This arm joins a drive wheel and a rear castor of a pallet robot, and rocks on a pivot between them. Datum is the drive axle, y forward, z up; two per robot, 120 a year.

- Gearbox: 80 mm pilot at the datum, four M8 on a 74 mm square.
- Pivot: at y = -240, z = -22, on a welded-in boss with a 36 mm seat.
- Castor bracket: lies on the arm at z = 8, two M10 screws from below at y = -295 and -318.
- Rubber buffers, 20 mm high with M6 × 10 studs, above and below at y = 150. They must meet the floor plate (z = -58) and a stop (z = 40) after 2.5° of swing.

A wall at y = -266 to -270 leaves a window 30 mm wide, from z = -50 to 13. Under the arm the floor plate is open from y = -66 to 66, where the gearbox rises and falls.

The wheel pushes up with 1.36 kN, the castor with 1.55 kN at y = -450. Wet floors.

Wheel and castor balance about the pivot, so the arm is a beam in bending, and a flat plate on edge does that with least work. I cut it by laser from 25 mm S355, and zinc plate it only after the boss is welded in, because zinc in the weld gives harmful fumes and pores.

The tail is 42 mm deep. Its weakest section is at the first M10 hole, where 14 mm of width remains: 1,550 N × 155 mm / 4,116 mm³ = 58 MPa, well inside the steel's limit. Round the gearbox the plate grows to 100 mm deep to hold the four screws, and it dips under the pivot to leave 10 mm below the boss.

The gearbox pilot and the pivot seat are finished in one set-up, because their alignment sets how the wheel stands.

The nose is 24 mm deep. With a 20 mm buffer on each face this leaves 17 mm to floor and stop, which is 390 mm × sin 2.5°.

The plate is symmetrical through its thickness, so the same arm fits both sides.

The model, in CadQuery:

```python
"""Swing arm, drawn flat: from the drive axle, x is forward (the brief's y) and y is up (its z); z runs through the thickness.
The heights in the constants below are above the ground."""

import cadquery as cq

WHEEL_D = 200
AXLE_Z = WHEEL_D / 2
ARM_T = 25
PIVOT_Y = -240
PIVOT_Z = 78
BOSS_SEAT = 36
GEAR_D = 80
GEAR_GRID = 74
NOSE_Y, NOSE_Z, TAIL_Y, TAIL_Z, BELLY_Z = 168, (79, 103), -346, (66, 108), 50
BUFFER_Y = 150
SADDLE_SCREWS = [(0, -295), (0, -318)]

CLEAR = {4: 4.5, 5: 5.5, 6: 6.6, 8: 9, 10: 11}  # ISO 273 medium
ARM_PIVOT = (PIVOT_Y, PIVOT_Z - AXLE_Z)

back = 2 * AXLE_Z - BELLY_Z
outline = [(TAIL_Y, TAIL_Z[1]), (TAIL_Y, TAIL_Z[0] + 14), (TAIL_Y + 14, TAIL_Z[0]), (PIVOT_Y - 42, TAIL_Z[0]), (PIVOT_Y - 18, BELLY_Z), (PIVOT_Y + 18, BELLY_Z), (PIVOT_Y + 42, TAIL_Z[0]),
           (-74, TAIL_Z[0]), (-50, BELLY_Z), (50, BELLY_Z), (102, NOSE_Z[0]), (NOSE_Y, NOSE_Z[0]), (NOSE_Y, NOSE_Z[1]), (102, NOSE_Z[1]), (50, back), (-50, back), (-90, TAIL_Z[1])]

arm = (
    cq.Workplane("XY")
    .polyline([(y, z - AXLE_Z) for y, z in outline])
    .close()
    .extrude(ARM_T)
    .edges("|Z")
    .fillet(5)
)

# gear and pivot bores, chamfered at both ends, then the gear's bolts
arm = (
    arm.faces(">Z")
    .workplane(origin=(0, 0, ARM_T))
    .hole(GEAR_D)
    .pushPoints([ARM_PIVOT])
    .hole(BOSS_SEAT)
    .edges("%CIRCLE")
    .filter(lambda e: e.radius() > BOSS_SEAT / 2 - 1)
    .chamfer(0.5)
    .rarray(GEAR_GRID, GEAR_GRID, 2, 2)
    .hole(CLEAR[8])
)

# saddle screws and buffer, drilled down through the edge
saddle_holes = (
    cq.Workplane("XZ", origin=(0, TAIL_Z[1] - AXLE_Z, 0))
    .pushPoints([(y, ARM_T / 2) for x, y in SADDLE_SCREWS])
    .circle(CLEAR[10] / 2)
    .extrude(TAIL_Z[1] - TAIL_Z[0])
)
buffer_hole = (
    cq.Workplane("XZ", origin=(0, NOSE_Z[1] - AXLE_Z, 0))
    .pushPoints([(BUFFER_Y, ARM_T / 2)])
    .circle(6 / 2)
    .extrude(NOSE_Z[1] - NOSE_Z[0])
)

result = arm.cut(saddle_holes).cut(buffer_hole)
```
